This stud ties the truck to its beam until the latch tongue is fully out, so that nobody can rack an unlatched breaker. Distances run forward from the front face of the tray's wall, which is 3 mm thick with 30 mm free behind it.

The tongue is a 4 mm plate, from 11 to 15 mm, and slides sideways by 16 mm. It has a keyhole: a 13 mm hole running into a slot 8 mm wide. Fully out, the hole faces the stud and must let it go; anywhere else, the slot must hold it. Behind the tongue stands a fixed plate with a 14 mm hole, from 5.7 to 10.7 mm. The beam's web begins at 24 mm.

If someone forces the crank, one stud alone may have to hold 5 kN. The crank's lead screw draws the truck back up to the beam, so the stud must find its hole. Two per truck, 3,000 a year.

The keyhole asks for a head, a neck and a body in one line, which is a turned part. At 5 kN the 7 mm neck has 38 mm² and carries 130 MPa, comfortable for C45.

The neck runs from 10 to 16 mm, so the 4 mm tongue has 1 mm free on each side. The 12 mm head passes the 13 mm hole but not the 8 mm slot. Its front tapers to 8 mm, which leads it into the hole as the truck rolls up. It ends at 22 mm, 2 mm short of the web.

An M8 shank passes through the wall and takes a nut behind. The relief at its root is 6.4 mm across and is the weakest section, at 155 MPa. Two flats, 10 mm apart, hold the stud against a spanner while the nut is tightened.

The part in OpenSCAD (millimetres):

```openscad
// Key stud.

$fn = 96;

STUD_FLATS = 10;
TRUCK_T = 3;
TRAY_Y = [27, 397];
TONGUE_Y = [12, 16];
KEY_HEAD_D = 12;
KEY_NECK_D = 7;
KEY_SHOULDER = 3;

head = KEY_HEAD_D / 2;
neck = KEY_NECK_D / 2;
near = TRAY_Y[0] - (TONGUE_Y[1] + 1);
far = TRAY_Y[0] - (TONGUE_Y[0] - 1);

shank = 8 / 2;
root = 6.4 / 2;
start = -12;
lead = 0.5;
eps = 0.01;

// Flats on both sides of a round along z.
module two_flats(width, span) {
    for (s = [-1, 1])
        translate([s * width * 3 / 4, 0, (span[0] + span[1]) / 2])
            cube([width / 2, 2 * width, span[1] - span[0]], center = true);
}

difference() {
    rotate_extrude()
        polygon([
            [0, start],
            [shank - lead, start],
            [shank, start + lead],
            // A relief at the end of the thread.
            [shank, -TRUCK_T + 0.4],
            [root, -TRUCK_T + 0.4],
            [root, 0],
            [head, 0],
            [head, near - lead],
            [head - lead, near],
            [neck, near],
            [neck, far],
            [head, far],
            [head, far + 3],
            [head - 2, far + 6],
            [0, far + 6]
        ]);
    two_flats(STUD_FLATS, [KEY_SHOULDER, near + eps]);
}
```
